Two identical insulating stands carry the live terminals of an outdoor 600 V meter socket. Origin: middle of the footprint, on an earthed steel pad. y runs along the stand, +x away from the neutral (mm).

- Terminals: M6 bolts at y = ±36.5, seats 50 up. Around each bolt is a steel sleeve, 12 across and 12.25 long, with a 15 flange behind.
- Each terminal's heel, 30 wide, hangs 14.5 below its seat, 14 from the bolt, turned 45° from the stand's end toward +x. It brings in 28 N m of tightening torque.
- Pad: M5 threads at y = ±18; 6.25 holes at x = 14, y = ±36.
- Wire toes, 3.5 thick, at y = ±4.4, enter from +x to x = 8.
- Middle: seat for a fifth jaw, 11.5 square, keyed 15.5 x 4.5, 42 deep.
- Neutral's hardware: x = -12.7.

Each terminal is pushed back with 245 N. Surface paths: 12.7 minimum. 200,000 a year.

Plastic creeps under a bolt, so the clamp force must bypass it. The deck under each terminal is 12 thick and the sleeve 12.25. Metal meets metal, and the terminal floats by 0.25.

I compression mould the block in glass-filled polyester (BMC), with 1° draft, and hollow it from behind for the bolts. It is 23 wide at the top and 24.7 at the base, which clears the neutral's hardware by at least 0.3.

The tightening torque arrives as a push from the heel, at most 15 from the bolt: at least 28/0.015 = 1.9 kN. Each end is therefore cut at 45° to face the heel, and widens to about 21 on the +x side to back its outer half. The plastic there works in compression.

The heel ends 50 - 14.5 = 35.5 above the pad, well over the 12.7 surface path. Two wells sink the earthed screw heads far below the live face. Pegs of 6 mm locate the base, and a recess 4 high admits the wire toes. A keyed pocket takes the fifth jaw.

The model, in CadQuery:

```python
"""Block. Hollowed from behind for the jaw bolts and their spacers, and for the support's toes under its +x side."""

from math import radians, sqrt, tan
import cadquery as cq

T = 1.52
PAD_RISE = 6
PAD = T + PAD_RISE
M5_CLEAR = 5.5
JAW_PITCH = 73  # ANSI C12.7 socket: upright blades 19 x 2.4
BLOCK_TOP, BLOCK_W, BLOCK_L = 57.5, 23, 110
BLOCK_NOSE, DRAFT = 14, 1  # from a jaw bolt to the slanted ends
PEG_D = 6
PEG_H = 2
PEG_AT = (14, 36)
WELL_AT, WELL_D = 18, 13
POCKET, POCKET_DEPTH = ((11.5, 11.5), (15.5, 4.5)), 42  # keyed seat of a fifth jaw
RIB_AT, RIB = 8.7, (2, 2.5)
WELL_FLOOR, BOLT_ROOM_D, DECK, PIN_TAPER = 10, 17, 12, 0.15
SPACER_D = 12
SPACER_PLAY = 0.1
LUG_L = 30
WIRE_D = 3.5
TOE_AT = 4.4
TOE_END = 44.5
BLOCK_H = BLOCK_TOP - PAD


def block_body():
    """The block as seen from the front. Each end widens on the +x side to the width of a lug's heel."""
    point, wide = JAW_PITCH / 2 + BLOCK_NOSE * sqrt(2), LUG_L / sqrt(2)
    end = [(BLOCK_W / 2, point - 2 * wide + BLOCK_W / 2)]
    end += [(x, point - abs(x)) for x in (wide, point - BLOCK_L / 2, BLOCK_L / 2 - point, -BLOCK_W / 2)]
    outline = end + [(x, -y) for x, y in end[::-1]]
    plan = cq.Wire.makePolygon([cq.Vector(x, y, 0) for x, y in outline], close=True)
    plan = plan.fillet2D(1, plan.Vertices())
    plan = plan.offset2D(BLOCK_H * tan(radians(DRAFT)))[0]
    block = cq.Workplane(obj=plan).toPending().extrude(BLOCK_H, taper=DRAFT)

    face = cq.Plane(origin=(0, 0, BLOCK_H))
    ribs = cq.Workplane(face).rarray(1, 2 * RIB_AT, 1, 2).rect(BLOCK_W, RIB[0]).extrude(RIB[1], taper=DRAFT)
    block = block.union(ribs)
    for size in POCKET:
        seat = cq.Sketch().rect(*size).vertices().fillet(1.2)
        block = block.cut(cq.Workplane(face).placeSketch(seat).extrude(-POCKET_DEPTH, taper=DRAFT))
    wells = (
        cq.Workplane(face)
        .rarray(1, 2 * WELL_AT, 1, 2)
        .circle(WELL_D / 2)
        .extrude(-(BLOCK_H - WELL_FLOOR), taper=DRAFT)
    )
    pin = cq.Solid.makeCone(M5_CLEAR / 2, M5_CLEAR / 2 + PIN_TAPER, WELL_FLOOR)
    pins = cq.Workplane("XY").rarray(1, 2 * WELL_AT, 1, 2).eachpoint(lambda loc: pin.moved(loc))
    return block.cut(wells).cut(pins)


bolt_rooms = (
    cq.Workplane("XY")
    .rarray(1, JAW_PITCH, 1, 2)
    .circle(BOLT_ROOM_D / 2)
    .extrude(BLOCK_H - DECK, taper=DRAFT)
)
spacers = (
    cq.Workplane("XY", origin=(0, 0, BLOCK_H))
    .rarray(1, JAW_PITCH, 1, 2)
    .circle((SPACER_D + SPACER_PLAY) / 2)
    .extrude(-DECK, taper=-DRAFT / 2)
)
toes = (
    cq.Workplane("XY", origin=(TOE_END - 0.5 - JAW_PITCH / 2, 0, 0))
    .rect(BLOCK_W / 2, 2 * TOE_AT + WIRE_D + 0.5, centered=(False, True))
    .extrude(WIRE_D + 0.5, taper=DRAFT)
)
pegs = (
    cq.Workplane("XY", origin=(PEG_AT[0], 0, 0))
    .rarray(1, 2 * PEG_AT[1], 1, 2)
    .circle(PEG_D / 2)
    .extrude(-PEG_H, taper=DRAFT)
)

result = block_body().cut(bolt_rooms).cut(spacers).cut(toes).union(pegs)
```
